Design the driven half of a two-part wrist bracket for a robot hand, 300 a year. It takes 3 N m from the wrist's output and passes it to the other half, which carries the hand. From the middle of the wrist axis, the output's key lies 21.5 to 24 mm out: a 19 mm core with six lobes, 6 mm wide, 31 mm across and rounded 1.6 mm at their corners. The wrist's body, edges rounded 6 mm, reaches 30 mm up. The other half offers a tenon that comes 20.5 mm past the middle, 24.6 mm wide, 38 to 45 mm up and rounded 3.3 mm at the corners of its end, and two M3 threads that face this part at ±18.5 mm across and 36.7 mm up. Two M3 cap heads hang under the tenon, 14 mm out and ±6.75 mm across. The hand's palm spreads over both halves from 45.1 mm up. It works indoors, goes on from the side over wrist and tenon together, and comes off with a hex key.

Everything here has to engage in one sideways movement. The key pocket opens toward the wrist, in a boss 35 mm across and 2.4 mm high that leaves 1.9 mm of metal beyond the lobes at its foot. At a mean radius of 11.5 mm, 3 N m puts 43 N on each lobe; on 4.9 x 2.4 mm of straight flank that is under 4 MPa, so plain 6061 will do. With the key's own sizes and no play, the pocket could jam before the halves meet. So it is 0.05 mm larger all round, with a 19.1 mm core and lobes 6.1 mm wide and 31.1 mm across, and its floor is sunk 0.1 mm into the arm. At 2.5 mm the boss's face would likewise land on the output where the key begins, so the boss is 0.1 mm lower. The play lets the hand rock 0.2° each way on the key.

The tenon's pocket has 0.05 mm of play and is open at the top and toward the other half. Two grooves 6.1 mm wide and 3.3 mm deep run in from the joint face, so that the part slides past the hanging screw heads. With the tenon locating the halves, two M3 screws only have to clamp. Their heads sit in 6.2 mm bores on 5 mm of metal, and the thin lips where these bores break out are cut back.

It is milled and anodised; the arm is 37 mm broad and ends in a half round about the wrist axis.

The part in FreeCAD (millimetres):

```python
"""Fork drive half. The wrist axis runs along x at z = 18.5, and its middle is at x = 0."""

import math
import FreeCAD as App
import Part
from FreeCAD import Vector

CLEAR = {1.6: 1.8, 2: 2.2, 2.5: 2.7, 3: 3.4}  # clearance holes by thread
WRIST_Z = ARM_R = 18.5
FORK_GAP = 48
BRIDGE_Z, BAND_Z, FORK_TOP = 51, 59.5, 63.5
BRIDGE_Y, BRIDGE_FILLET, BRIDGE_CHAMFER, BRIDGE_BLEND, TOP_INSET = 23, 6, 1.2, 10, 5
DRIVE_ARM = (26.2, 31.5)
KEY_BOSS_D, KEY_BOSS_H, KEY_BOSS_EDGE, KEY_D, KEY_LOBE_W, KEY_LOBE_R, KEY_LOBES = 35, 2.4, 1.2, 19, 6, 15.5, 6
KEY_PLAY, KEY_END_PLAY = 0.05, 0.1  # all round the key; at its end
CROSS_SCREW_Y, CROSS_SCREW_Z, CROSS_SEAT, CROSS_LIP = 18.5, 55.2, 5, (11.5, 21.3)
CROSS_SCREWS = [(y, CROSS_SCREW_Z) for y in (-CROSS_SCREW_Y, CROSS_SCREW_Y)]
FOOT_SCREWS, FOOT_SCREW_HOLE = [(x, y) for x in (-14, 14) for y in (-6.75, 6.75)], 6.5
TENON_X, TENON_Y, TENON_Z = 20.5, 12.3, 56.5  # the other half's tenon, which reaches into this one; z of its underside

X = Vector(1, 0, 0)


def side(x):
    """Places a profile in the plane (y, z) at x."""
    return App.Placement(Vector(x, 0, 0), App.Rotation(Vector(1, 1, 1), 120)).toMatrix()


def front(y):
    """Places a profile in the plane (x, z) at y."""
    return App.Placement(Vector(0, y, 0), App.Rotation(X, 90)).toMatrix()


def towards(center, point, distance):
    return center + (point - center).normalize() * distance


def profile(*corners):
    """A polygon; a third number rounds that corner."""
    points = [Vector(c[0], c[1], 0) for c in corners]
    arcs, ends = [], []
    for i, c in enumerate(corners):
        p = points[i]
        if len(c) > 2 and c[2]:
            r = c[2]
            a = (points[i - 1] - p).normalize()
            b = (points[(i + 1) % len(points)] - p).normalize()
            half_angle = a.getAngle(b) / 2
            reach = r / math.tan(half_angle)
            center = p + (a + b).normalize() * (r / math.sin(half_angle))
            start, end = p + a * reach, p + b * reach
            arcs.append(Part.Arc(start, towards(center, p, r), end).toShape())
            ends.append((start, end))
        else:
            arcs.append(None)
            ends.append((p, p))
    edges = []
    for i, arc in enumerate(arcs):
        if arc:
            edges.append(arc)
        edges.append(Part.LineSegment(ends[i][1], ends[(i + 1) % len(ends)][0]).toShape())
    return Part.Face(Part.Wire(edges))


def fork_plan(arm, z, inset=0):
    """Outline of half of the bridge from above."""
    edge, crown = arm
    x, y = edge - inset * 0.6, ARM_R - inset * 0.75
    apex, crown, blend = BRIDGE_Y - inset, crown - inset, BRIDGE_BLEND - inset
    flank_r = (x**2 + (apex - y)**2) / (2 * (apex - y))
    crown_r = (y**2 + (crown - x)**2) / (2 * (crown - x))
    flank_center = Vector(0, apex - flank_r, z)
    crown_center = Vector(crown - crown_r, 0, z)

    # the blend touches both arcs from within
    u = crown_center - flank_center
    d = u.Length
    u.normalize()
    a, b = flank_r - blend, crown_r - blend
    along = (a**2 - b**2 + d**2) / (2 * d)
    center = flank_center + u * along + Vector(u.y, -u.x, 0) * math.sqrt(a**2 - along**2)

    top = Vector(0, apex, z)
    p = towards(flank_center, center, flank_r)
    q = towards(crown_center, center, crown_r)
    flank_mid = towards(flank_center, (top + p) * 0.5, flank_r)
    blend_mid = towards(center, (p + q) * 0.5, blend)

    def flip(v):
        return Vector(v.x, -v.y, v.z)

    return Part.Wire([
        Part.LineSegment(top, flip(top)).toShape(),
        Part.Arc(flip(top), flip(flank_mid), flip(p)).toShape(),
        Part.Arc(flip(p), flip(blend_mid), flip(q)).toShape(),
        Part.Arc(flip(q), Vector(crown, 0, z), q).toShape(),
        Part.Arc(q, blend_mid, p).toShape(),
        Part.Arc(p, flank_mid, top).toShape(),
    ])


def fork_half(arm):
    """One arm and half of the bridge, on the +x side."""
    inner = FORK_GAP / 2
    half = Part.Face(fork_plan(arm, WRIST_Z)).extrude(Vector(0, 0, BAND_Z - WRIST_Z))
    crest = Part.makeLoft([fork_plan(arm, BAND_Z), fork_plan(arm, FORK_TOP, TOP_INSET)], True, True)
    half = half.fuse(crest).removeSplitter()
    gap = profile((-1, 0), (inner, 0), (inner, BRIDGE_Z, BRIDGE_FILLET), (-1, BRIDGE_Z))
    half = half.cut(gap.transformed(front(-30)).extrude(Vector(0, 60, 0))).removeSplitter()
    half = half.makeChamfer(BRIDGE_CHAMFER, [e for e in half.Edges
                                             if type(e.Curve) == Part.Circle and abs(e.CenterOfMass.z - BRIDGE_Z) < 0.01])
    for s in (-1, 1):  # the arm's flanks, which swell into the bridge
        flank = profile((s * ARM_R, 0), (s * ARM_R, BRIDGE_Z - 7, 12), (s * (ARM_R + 2.2), BRIDGE_Z), (s * 30, BRIDGE_Z), (s * 30, 0))
        half = half.cut(flank.transformed(side(0)).extrude(X * 40))
    half = half.removeSplitter()

    # the arm's domed end
    bottom = min(half.Faces, key=lambda f: f.CenterOfMass.z)
    section = bottom.common(Part.makeBox(40, 30, 2, Vector(0, -30, WRIST_Z - 1)))
    dome = Part.Face(section.Faces[0].OuterWire).revolve(Vector(0, 0, WRIST_Z), X, 180)
    half = half.fuse(dome).removeSplitter()

    for x, y in FOOT_SCREWS:
        if x > 0:
            half = half.cut(Part.makeCylinder(FOOT_SCREW_HOLE / 2, TENON_Z - BRIDGE_Z + 1, Vector(x, y, BRIDGE_Z - 1)))
    return half


def tenon_plan(play=0):
    """Its round corners lead it in."""
    x, y = TENON_X + play, TENON_Y + play
    return profile((0, -y), (x, -y, 3.3), (x, y, 3.3), (0, y))


def make_fork_drive_half():
    inner = FORK_GAP / 2
    half = fork_half(DRIVE_ARM)
    boss_x = inner - KEY_BOSS_H
    boss = Part.makeCylinder(KEY_BOSS_D / 2, KEY_BOSS_H, Vector(boss_x, 0, WRIST_Z), X)
    boss = boss.makeFillet(KEY_BOSS_EDGE, [e for e in boss.Edges if abs(e.CenterOfMass.x - boss_x) < 0.001])
    half = half.fuse(boss).removeSplitter()

    # pocket that keys onto the wrist drive's output, with play
    depth = KEY_BOSS_H + KEY_END_PLAY
    pocket = Part.makeCylinder(KEY_D / 2 + KEY_PLAY, depth, Vector(boss_x, 0, WRIST_Z), X)
    r, w, corner = KEY_LOBE_R + KEY_PLAY, KEY_LOBE_W / 2 + KEY_PLAY, 1.6 + KEY_PLAY
    lobe = profile((KEY_LOBE_R / 2, -w), (r, -w, corner), (r, w, corner), (KEY_LOBE_R / 2, w))
    lobe = lobe.transformed(side(boss_x)).extrude(X * depth).translated(Vector(0, 0, WRIST_Z))
    lobes = [lobe.rotated(Vector(0, 0, WRIST_Z), X, i * 360 / KEY_LOBES) for i in range(KEY_LOBES)]
    half = half.cut(pocket.multiFuse(lobes).removeSplitter())

    half = half.cut(tenon_plan(0.05).translated(Vector(0, 0, TENON_Z - 0.05)).extrude(Vector(0, 0, 10)))
    for x, y in FOOT_SCREWS[2:]:  # it slides past the cap heads that hang under the tenon
        half = half.cut(Part.makeBox(x + 1, 6.1, 3.3, Vector(-1, y - 3.05, TENON_Z - 3.3)))
    for y, z in CROSS_SCREWS:
        half = half.cut(Part.makeCylinder(CLEAR[3] / 2, CROSS_SEAT, Vector(0, y, z), X))
        half = half.cut(Part.makeCylinder(6.2 / 2, 30, Vector(CROSS_SEAT, y, z), X))
    for y in (-CROSS_LIP[1], CROSS_LIP[1]):  # the thin lips where the seats break out are cut back
        center = Vector(0, y, CROSS_SCREW_Z)
        lip = profile((CROSS_LIP[0], 0), (35, 0), (35, 2.5), (CROSS_LIP[0], 2.5, 2.45))
        half = half.cut(lip.translated(center).revolve(center, X, 360))
    return half.removeSplitter()


result = make_fork_drive_half()
Part.show(result)
```
